Insulation is needed round the cylindrical oven of a vacuum gauge, so that a heater of 14.5 W can hold it at 100 °C in a 15 °C room.

Heights are from the oven's lower shoulder, where the part starts:
- The oven with its film heater is 57.5 mm in diameter and ends at 45 mm. The heater's surface may reach 105 °C.
- Three screw heads, 4.7 mm across, stand out of the oven's wall at 42.5 mm, 120° apart, the nearest 30° round from the heater's patch. They reach 29.9 mm from the oven's axis.
- A 5 mm insulating disc, 57.5 mm in diameter, lies on top of the oven. Its edge should be covered too.
- A circuit board lies at 52 mm. Stay below it.
- The plastic case round it all has a 69.8 mm bore.
- On one side the heater has a raised patch, 7 mm wide, from 14 to 28 mm high. Its two wires run up from there and must not be squashed.
- The part goes on after the heater and must stay put by itself.

3,000 gauges a year use one each.

The space between heater and case is 6.15 mm, so I fill it with 6 mm foam. Over the three screw heads only 5 mm is left; the foam is soft and gives way there by 1 mm. Melamine foam stands 150 °C, well above the heater's 105 °C.

It is a plain strip, die cut flat and rolled round the oven on its own adhesive. That lies on the heater and must stand 105 °C too, so it has to be a silicone or a heat-resistant acrylic one; common rubber-based ones soften and let go. The strip is 50 mm wide: 45 mm for the oven and 5 mm for the disc on top. That ends 2 mm below the board.

Wrapped, it covers 342°. The 18° left open make a seam 9 mm wide at the heater, which clears the 7 mm patch and lets the wires run straight up. A closed wrap would press on them.

With foam at about 0.04 W/m·K, the wall loses 2π × 0.04 × 0.05 / ln(34.75/28.75) = 0.066 W/K. If the case is at 50 °C that is about 3.3 W, a quarter of the heater's power.

The part in CadQuery (millimetres):

```python
"""Wrap foam."""

import cadquery as cq

CAN_D = 57
CAN_H = 49.5
FOOT_H = 4.5
HEATER_T = 0.25
WRAP_T = 6
WRAP_ARC = 342
LID_FOAM = 5
WRAP_R, WRAP_L = CAN_D / 2 + HEATER_T, CAN_H - FOOT_H + LID_FOAM
r = WRAP_R
t = WRAP_T
length = WRAP_L
arc = WRAP_ARC
middle = 180

result = (
    cq.Workplane("XZ")
    .moveTo(r, 0)
    .rect(t, length, centered=False)
    .revolve(arc, (0, 0, 0), (0, 1, 0))
    .rotate((0, 0, 0), (0, 0, 1), middle - arc / 2)
)
```
